Design the bar that carries one end of a transformer's core and coils.

- Load: 1.2 kN of weight, shared by both ends of the bar.
- Datum: centre of the bar's upper face. Two steel clamp channels rest on that face; their flanges lie flat on it from 71 to 121 mm either side of centre.
- An M10 tie rod comes down through each flange at 92 mm and must be anchored in the bar. Each rod pulls up with as much as 3.9 kN.
- Below, the bar stands on two rubber pads, 32 mm across the bar and 40 mm along it, centred 145 mm either side.
- An M10 hold-down bolt rises through each pad. It must not touch the bar, or hum passes into the case.
- The clamps are earthed through bare contact with their neighbours.
- 6,000 a year, indoors.

This is a short beam with a thread near each end, so flat S235 bar will do: sawn to length, drilled and tapped in a jig, and painted with the clamp seats left bare for earthing.

The section is 40 × 10 mm. Each pad pushes up with 600 N, 53 mm outside the tie rod. At the tapped hole the stress is 600 × 53 / (30 × 10² / 6) = 64 MPa. The rod's pull counts further in: if each flange bears only at its inner edge, 71 mm from centre, the full section between the clamps sees (600 × 74 + 3900 × 21) / (40 × 10² / 6) = 189 MPa, still below the steel's 235 MPa yield. The 10 mm thickness also gives the M10 rod a full diameter of thread, so no nut is needed underneath.

At 330 mm long, the bar ends flush with the outer ends of the pads. The hold-down holes are 14 mm, which leaves 2 mm all round a centred M10 bolt.

The model, in build123d:

```python
"""Mounting bar. Lies across the lower clamps' ends and stands on two pads; two tie rods are screwed into it.
The origin is the centre of the lower face, so the brief's datum is at z = 10; the bar's length runs along y"""

from build123d import *

PAD = (32, 40, 10)
MOUNT_Y = 145
MOUNT_HOLE = 14
MOUNT_BAR_W, MOUNT_BAR_L, MOUNT_BAR_T = 40, 2 * MOUNT_Y + PAD[1], 10
FLANGE_HOLE_Y = 92
TIE_ROD_D = 10

with BuildPart() as bar:
    with BuildSketch():
        Rectangle(MOUNT_BAR_W, MOUNT_BAR_L)
        for y, d in ((MOUNT_Y, MOUNT_HOLE), (FLANGE_HOLE_Y, TIE_ROD_D)):
            with GridLocations(0, 2 * y, 1, 2):
                Circle(d / 2, mode=Mode.SUBTRACT)
    extrude(amount=MOUNT_BAR_T)

result = bar.part
```
